Eight of these hold the two end caps of a pneumatic cylinder to its barrel, so 80,000 are needed a year, and each must also offer the customer an M6 mounting thread in line with itself. Measured from the joint face, the barrel has an M6 thread 17 mm deep; on the other side the aluminium cap has a 6.3 mm hole up to a seat at 3.5 mm, then an 8.8 mm pocket out to the mounting face at 25 mm. The customer's thread must be full to 16 mm below that face. The seat yields at 160 MPa, air pulls 311 N on each screw at proof pressure, and halls can be damp.

At this number the screw is cold-headed from wire: the shank is extruded, the socket sunk and the thread rolled. The head is then drilled and tapped. 23MnB4 hardens to class 8.8, and zinc plating deals with the damp.

The head is a long 8.5 mm cylinder that fills the pocket. At 21 mm it ends 0.5 mm below the mounting face, so the machine seats on the cap and not on the screws. Tapped 17 mm deep, it gives full thread to 16 mm below the face.

The hexagon socket is 6.1 mm across flats and 3.5 mm deep. It takes a 6 mm key, and the customer's M6 bolt passes through it to 12 mm of full thread.

Tightened to 3 N m, the screw pulls about 2.5 kN, eight times the air load. The head then bears on 20 mm² at 123 MPa, below the seat's yield. The 18 mm shank puts 14.5 mm into the barrel.

CAD program (build123d, mm):

```python
"""Cap screw: z = 0 is the underside of the head, 3.5 mm out from the joint face, and the head points to +z."""

from math import radians, tan
from build123d import *

MOUNT_DEPTH = 16
EDGE, FINE_EDGE = 0.3, 0.2
LEAD_IN = 0.5
DRILL_POINT = tan(radians(31))  # height over radius of a 118 degree point
TAP_LEAD = 1.5  # a blind thread's last pitches, which are not cut full
CAP_L = 25
SCREW_SEAT_Z = 3.5
SCREW_D, SCREW_PITCH = 6, 1
SCREW_CORE_D = SCREW_D - SCREW_PITCH
SCREW_BLANK_D = SCREW_D - 0.65 * SCREW_PITCH
SCREW_L, SCREW_THREAD_L = 18, 14.5
SCREW_HEAD_D, SCREW_HEAD_L = 8.5, 21  # bears with 125 MPa on a cap that yields at 160
SOCKET_AF, SOCKET_PLAY, SOCKET_DEPTH = 6, 0.1, 3.5  # for an ISO 2936 key
SCREW_SUNK = CAP_L - SCREW_SEAT_Z - SCREW_HEAD_L
MOUNT_TAP_DEPTH = MOUNT_DEPTH - SCREW_SUNK + TAP_LEAD * SCREW_PITCH  # the customer's 16 mm is full thread, from the mounting face
MOUNT_DRILL_DEPTH = MOUNT_TAP_DEPTH + TAP_LEAD * SCREW_PITCH


def half_section(points):
    """A face of (radius, z) corners, to be revolved about z."""
    with BuildSketch(Plane.XZ) as section:
        with BuildLine():
            Polyline(*points, close=True)
        make_face()
    return section.sketch


def ring_section(inner_d, outer_d, z, length):
    """The half section of a plain ring or groove."""
    return half_section([(inner_d / 2, z), (outer_d / 2, z), (outer_d / 2, z + length), (inner_d / 2, z + length)])


def drilling(d, depth):
    """What a twist drill takes away, from z = 0 down."""
    with BuildPart() as hole:
        revolve(half_section([(0, 0), (d / 2, 0), (d / 2, -depth), (0, -depth - d / 2 * DRILL_POINT)]), Axis.Z)
    return hole.part


def circles(builder, d, z):
    """The round edges of that diameter at that height."""
    rounds = builder.edges().filter_by(GeomType.CIRCLE)
    return [e for e in rounds if abs(e.radius - d / 2) < 1e-4 and abs(e.arc_center.Z - z) < 1e-4]


with BuildPart() as screw:
    revolve(ring_section(0, SCREW_HEAD_D, 0, SCREW_HEAD_L), Axis.Z)
    revolve(ring_section(0, SCREW_BLANK_D, 0, -SCREW_L), Axis.Z)
    revolve(ring_section(0, SCREW_D, -SCREW_L, SCREW_THREAD_L), Axis.Z)
    chamfer(circles(screw, SCREW_HEAD_D, 0) + circles(screw, SCREW_HEAD_D, SCREW_HEAD_L), FINE_EDGE)
    chamfer(circles(screw, SCREW_D, -SCREW_L), LEAD_IN)
    fillet(circles(screw, SCREW_BLANK_D, 0), EDGE)
    with BuildSketch(Plane.XY.offset(SCREW_HEAD_L)):
        RegularPolygon((SOCKET_AF + SOCKET_PLAY) / 2, 6, major_radius=False)
    extrude(amount=-SOCKET_DEPTH, mode=Mode.SUBTRACT)
    with Locations((0, 0, SCREW_HEAD_L)):
        Hole(SCREW_D / 2, MOUNT_TAP_DEPTH)
        add(drilling(SCREW_CORE_D, MOUNT_DRILL_DEPTH), mode=Mode.SUBTRACT)

result = screw.part
```
